A plastic front wheel on a small indoor tracked vehicle turns freely with this piece, which is fixed in the wheel and supported on one side only. All distances run from the wheel's inner face toward the hull. The wheel has a blind hole, 4.5 mm across and 3.8 mm deep, in a 7 mm boss. Two bronze bushes of 3.00 mm bore sit in line, with the outer flange face at 3.3 mm and the inner one at 11.6 mm; both flanges are 9 mm across. The hull's side is at 14.3 mm, and the space between it and the inner bush can be reached from above. The wheel's middle, 2.4 mm outside the datum, carries 33 N. A sideways knock of 30 N may strike 16 mm from the axis. End float may be up to 0.6 mm. The yearly need is 20.

With support on one side only, bending decides the diameter. The knock gives 30 x 16 = 480 N mm, which in a 2.97 mm journal is 187 MPa. The softest 303 stainless yields at about 240 MPa, so it holds, though without much to spare. The 33 N load acts 5.9 mm outside the bush and gives only 76 MPa.

A 7 mm collar, 3 mm long, backs the wheel's boss and stops at the outer flange. An E-clip in a 2.3 mm groove at 11.7 mm holds the inner end. Together they leave 0.5 mm of float. The shaft ends 1 mm behind the groove and clears the hull by at least 0.6 mm.

The wheel's hole is blind, so the axle can't be screwed from outside. Its 4.54 mm spigot is knurled and melted in, 3.4 mm deep. Journal, collar and spigot are turned in one chucking, so the wheel runs true.

CAD program (CadQuery, mm):

```python
"""Idler axle. The wheel's inner face is z = 0, and the hull lies toward -z."""

import cadquery as cq

HULL_W = 61
TRACK_GAUGE = 94.4
WHEEL_W = 4.8
HUB_D = 7
SPIGOT_D, SPIGOT_L = 4.54, 3.4  # the axle's end in the wheel, as turned; its knurl raises it by 0.3
END_FLOAT = 0.1
CHANNEL_DEPTH = 4.2
AXLE_BUSH = dict(bore=3, d=6, length=4, flange_d=9, flange_t=1.5, edge=0.2)
AXLE_D, AXLE_COLLAR_L, AXLE_TAIL, CHAMFER = 2.97, 3, 1, 0.3  # the tail is its length behind the clip
AXLE_CLIP = dict(groove=2.3, groove_w=0.7, d=6, t=0.6, mouth=1.94)  # DIN 6799 2.3
WHEEL_Y = TRACK_GAUGE / 2 - WHEEL_W / 2  # inner face
CHANNEL_Y = HULL_W / 2 + CHANNEL_DEPTH
CLIP_Y = CHANNEL_Y - AXLE_BUSH["flange_t"] - END_FLOAT
GROOVE_AT = WHEEL_Y - CLIP_Y  # from the wheel
AXLE_L = GROOVE_AT + AXLE_CLIP["groove_w"] + AXLE_TAIL
collar_d = HUB_D
collar_l = AXLE_COLLAR_L
journal_d = AXLE_D
length = AXLE_L
groove_at = GROOVE_AT
clip = AXLE_CLIP

collar = cq.Workplane("XY").circle(collar_d / 2).extrude(-collar_l).edges("<Z").chamfer(CHAMFER)
spigot = cq.Workplane("XY").circle(SPIGOT_D / 2).extrude(SPIGOT_L)
journal = cq.Workplane("XY").circle(journal_d / 2).extrude(-length)
groove = (
    cq.Workplane("XY")
    .workplane(offset=-groove_at)
    .circle(journal_d)
    .circle(clip["groove"] / 2)
    .extrude(-clip["groove_w"])
)

axle = collar.union(spigot).union(journal).edges("<Z or >Z").chamfer(CHAMFER).cut(groove)

result = axle
```
